Please design the foot that joins one bracket tube of a fan to its mounting plate. There are four in each fan, so 16,000 a year.

Coordinates are from the fan axis, in the plane of the plate. The tube is steel, 20 mm in diameter, and stands square on the foot at (203.6, 203.6). It is welded all round, and its far end is closed by another weld. An M10 bolt of the host passes plate and foot at (225, 225); the plate's own 11 mm hole sets its position. Two M6 screws come through the plate from the front at (197, 152) and (152, 197) and reach 8.4 mm past its rear face. The plate ends at 250 mm in both directions.

The tube brings a bending moment of up to 19 N m. The air is damp at times.

The three fasteners surround the tube, so the foot is a flat plate that links them. Along the diagonal the bolt and the screw pair are 71 mm apart, which turns 19 N m into about 270 N at each side. In 6 mm mild steel, a strip only 40 mm wide would see 35 MPa. The 6 mm also gives the M6 screws a full diameter of thread, so no nuts are needed behind the plate.

The bolt hole is 13 mm, wider than the plate's, so that a small welding error doesn't shift the fan. The bolt's centre is 20 mm from the tube's wall, which leaves room for a washer and the weld. A 6 mm hole under the tube lets hot air escape while the second end is welded.

The outline stops at 249 mm and has 4 mm corner radii. At 16,000 a year it is blanked in a die, then drilled, tapped and, once welded, painted.

CAD program (OpenSCAD, mm):

```openscad
// Foot.

$fn = 96;

MOUNT_PITCH = 450;
FOOT_T = 6;
FOOT_MOUNT_D = 13;
FOOT_CORNER = 4;
FOOT = [[196, 136], [249, 144], [249, 235], [235, 249], [144, 249], [136, 196]];
FOOT_SCREWS = [[197, 152], [152, 197]];
FOOT_SCREW_D = 6;
VENT_D = 6;  // lets the strut breathe as it is welded
STRUT_R = 288;

module holes(places, d) {
    for (p = places)
        translate(p) circle(d = d);
}

module outline() {
    difference() {
        offset(r = FOOT_CORNER) offset(delta = -FOOT_CORNER) polygon(FOOT);
        holes([[MOUNT_PITCH / 2, MOUNT_PITCH / 2]], FOOT_MOUNT_D);
        rotate(45) holes([[STRUT_R, 0]], VENT_D);
        holes(FOOT_SCREWS, FOOT_SCREW_D);
    }
}

linear_extrude(height = FOOT_T) outline();
```
